Two upright side plates carry the crane's boom. They need tying together at the front, and the gap between them closing against mud. The inner faces are 590 mm apart.

Datum: x = 0 on the slewing axis, positive ahead; z = 0 on top of the base plate.
- The side plates' front edges run from (720, -97) to (785, 38), then slope back and up through (-125, 845) and beyond.
- The boom's heel comes down to z = 935 at x = -125.
- The lift cylinder's front reaches x = -190 at z = 845.
- The base plate's front edge is at x = 700.

Slewing a load on the long boom pushes one side plate's top forward and pulls the other's back, with about 55 kN each. This piece must resist that racking. One a crane, 150 a year.

Racking loads the web in shear along its slope. 55 kN fore and aft is about 73 kN along the slope, and over 1,216 × 12 mm that is 5 MPa. Strength is no issue, so mild steel S235 will do. The 12 mm thickness gives a stiff panel and a sound weld to the thick side plates.

It is one plate, 590 mm wide, folded once by about 74° to follow their front edges. Folding saves a cross seam at the corner. The inside radius is 18 mm, 1.5 thicknesses.

The short leg, 150 mm, hangs in front of the base plate and shields its edge. The long leg stops at (-125, 845). That leaves about 90 mm under the boom's heel and more than 50 mm to the cylinder. The piece is welded along both sides and painted.

CAD program (OpenSCAD, mm):

```openscad
// Front web. Here z runs from the ground, so the top of the base plate is at z = 1642; x is as in the brief.

$fn = 96;

BEND = 1.5;  // inside radius of a fold, in thicknesses
NOSE_LOW = 1545;
CHEEK_IN = 295;
WEB_T = 12;
FRONT_WEB = [[720, NOSE_LOW], [785, 1680], [-125, 2487]];
t = WEB_T;
width = 2 * CHEEK_IN;

low = FRONT_WEB[0];
fold = FRONT_WEB[1];
top = FRONT_WEB[2];

function normal(v) = [-v.y, v.x] / norm(v);

// points of an arc about c, from angle a0 to a1
function arc(c, r, a0, a1) =
    let (n = ceil($fn * abs(a1 - a0) / 360))
    [for (i = [0 : n])
        let (a = a0 + (a1 - a0) * i / n)
        c + r * [cos(a), sin(a)]];

// unit normals of the two flats, towards the inside of the fold
n_low = normal(fold - low);
n_top = normal(top - fold);

// both faces of the fold bend about one centre
bend_centre = fold + (n_low + n_top) * (BEND + 1) * t / (1 + n_low * n_top);
a_low = atan2(-n_low.y, -n_low.x);
a_top = atan2(-n_top.y, -n_top.x);

profile = concat(
    [low],
    arc(bend_centre, (BEND + 1) * t, a_low, a_top),
    [top, top + n_top * t],
    arc(bend_centre, BEND * t, a_top, a_low),
    [low + n_low * t]
);

rotate([90, 0, 0])
    linear_extrude(height = width, center = true)
        polygon(profile);
```
